Between shoulder and elbow of a robot arm runs a straight hollow link. 200 a year; dry shop air with some oil mist.

From the middle of the 1 mm gap between the shoulder's housing and this link, which turns against it:
- The shoulder's turning hub: 89.88 mm across, inside the link from 0.5 to 14; eight radial M4 threads at 5.7, the first at 0°; a 4 mm key pin at 22.5°, standing 1.5 mm out, also at 5.7.
- A steel band, 0.5 thick and 9.5 wide, is to cover these screws flush with a 100 mm outside diameter.
- Far end: the next link begins at 258.5. A bonded plug, 89.88 across, sits in the link from 234 to 258, with a key pin like the hub's at 252.3 and 22.5°.
- Three cables pass through and need room to bow 20 mm off the axis.
- Loads: 200 N m bending and 170 N m torsion at peak. It should be light, and bend little.

A plain round section carries bending from any side as well as torsion, so the link is drawn 6061 tube, machined at its ends only. It is 100 mm outside with a 6 mm wall. Under 200 N m its 258 mm bend by 200 000 × 258 / (69 000 × 1.96 million) = 0.0004 rad.

At the hub a 90 mm socket, 13.5 long, leaves 4.5 mm of wall under the band's step. That is enough for countersunk M4 heads, which lie 0.3 mm below the band. The full ring there sees 200 000 / 30 200 = 6.6 MPa, and the holes leave it far from any limit.

At the far end a 90 mm counterbore takes the plug on 24 mm of bond. Torsion shears this by 170 000 / (π × 90 × 24 × 45) = 0.56 MPa, and bending, along the axis, by up to 200 000 / (π × 45² × 24) = 1.31 MPa. Together that is √(0.56² + 1.31²) = 1.4 MPa, about a tenth of what a structural epoxy holds. A milled keyway at each end, 3 deep and 4.03 wide, clocks hub and plug, so both links stand at the right angle. The 88 mm bore leaves the cables room to bow.

CAD program (CadQuery, mm):

```python
"""Upper arm tube."""

import cadquery as cq

CLEARANCE = {2.5: 2.9, 3: 3.4, 4: 4.5, 5: 5.5, 6: 6.6, 8: 9, 10: 11}
SUNK_HEAD = 2.24  # ISO 10642 head, in thread diameters
slip = 0.03  # play of a key pin in its keyway
gap = 0.5  # each side of a joint's split
band_t = 0.5

# Arm coupling
d, socket, depth, step = 100, 90, 14, 10.5
screw, screws, first, screw_z = 4, 8, 0, 5.7
key, keyway, keyway_r = 4, 3, 1.5

# Upper arm
length, wall, plug = 258, 6, 24

bore = d - 2 * wall
end = length + gap - 0.1
step_d = d - 2 * band_t
key_angle = first + 180 / screws
keyway_end = screw_z + key / 2 + 0.5
screw_sunk = 0.075 * screw  # how far a radial screw's head lies under the band


def spaced(count, start=0):
    return [start + 360 * k / count for k in range(count)]


def outline(profile):
    """Radius and z of the corners of a turned section, from rows of diameter, z and, if it has one, the corner's chamfer."""
    corners, points = [cq.Vector(p[0] / 2, p[1]) for p in profile], []
    for k, (row, p) in enumerate(zip(profile, corners)):
        sides = (corners[k - 1], corners[(k + 1) % len(corners)])
        points += [p + (q - p).normalized() * row[2] for q in sides] if len(row) > 2 else [p]
    return [(p.x, p.y) for p in points]


def socket_hole(angle):
    """Countersunk hole for a radial screw."""
    thick = (step_d - socket) / 2 + 0.3
    r = CLEARANCE[screw] / 2
    mouth = SUNK_HEAD * screw / 2 + screw_sunk
    return (
        cq.Workplane("XZ", origin=(step_d / 2, 0, screw_z))
        .polyline([(0.6, 0), (0.6, mouth), (0, mouth), (r - mouth, r), (-thick, r), (-thick, 0)])
        .close()
        .revolve(360, (0, 0), (1, 0))
        .rotate((0, 0, 0), (0, 0, 1), angle)
    )


def keyway_cutter(z, height):
    return (
        cq.Workplane("XY", origin=(0, 0, z))
        .center(socket / 2, 0)
        .rect(2 * keyway, key + slip)
        .extrude(height)
        .edges("|Z")
        .fillet(keyway_r)
        .rotate((0, 0, 0), (0, 0, 1), key_angle)
    )


# The end of a link that goes over a hub: from the band's step round to the socket's floor.
socket_corners = [(d, gap + step), (step_d, gap + step), (step_d, gap), (socket, gap, 0.3), (socket, depth), (bore, depth)]
tube_profile = [*socket_corners, (bore, length - plug), (socket, length - plug), (socket, end, 0.3), (d, end, 0.3)]

part = (
    cq.Workplane("XZ")
    .polyline(outline(tube_profile))
    .close()
    .revolve(360, (0, 0), (0, 1))
    .cut(keyway_cutter(0, keyway_end))
    .cut(keyway_cutter(length - keyway_end, keyway_end + gap))  # it clocks the plug
)
for a in spaced(screws, first):
    part = part.cut(socket_hole(a))

result = part
```
